On a forklift's cab, a small raised plate holds the fixed end of a lifting chain. It needs supports that bring the chain's pull down to the cab's foot plate. All sizes are from the corner between the foot plate's top and the upright end plate behind it.

- The raised plate's underside is 65 mm up. It is 66 mm wide and reaches 88 mm forward from the end plate.
- The chain pulls up with at most 13.7 kN, 50 mm forward, in the middle of that width.
- Two M16 nuts hang under the raised plate on that line. A socket of up to 36 mm comes up through the foot plate to reach them.
- All parts are weldable structural steel and are coated together.
- 400 cabs a year.

The socket needs the middle free, so the support is split into two equal upright legs, one on each side. Set 48 mm apart between centres and 10 mm thick, they leave 38 mm between their inner faces, 1 mm beside the socket on each side. The weld beads therefore belong on the outer faces.

Each leg is a plain rectangle, 88 × 65 mm. It runs the full depth of the raised plate, so the pull, 50 mm forward, lies close to the leg's middle at 44 mm and hardly bends it. Stress does not set the thickness: 13.7 kN over 2 × 88 × 10 mm² is 8 MPa. The 10 mm gives a one-sided fillet weld enough metal beside it.

The legs are laser-cut from S355 plate, tumbled, and welded to foot plate, end plate and raised plate.

CAD program (FreeCAD, mm):

```python
"""Stool leg, drawn at its height and depth in the truck: the corner between foot plate and end plate lies at y = 1500, z = 60.
y runs forward and z up; x = 0 is the middle of the leg's thickness."""

import FreeCAD as App
import Part
from FreeCAD import Vector

FOOT_TOP = 60
FORK_RAIL_Y = 1550
FORK_RAIL = (100, 50, 11)
CAB_FRONT = FORK_RAIL_Y - FORK_RAIL[0] / 2

ANCHOR_STOOL_TOP, ANCHOR_STOOL_T, STOOL_NOSE = 150, 25, 38


def make_stool_leg():
    return Part.makeBox(
        2 * 5,
        FORK_RAIL_Y + STOOL_NOSE - CAB_FRONT,
        ANCHOR_STOOL_TOP - ANCHOR_STOOL_T - FOOT_TOP,
        Vector(-5, CAB_FRONT, FOOT_TOP),
    )


result = make_stool_leg()
Part.show(result)
```
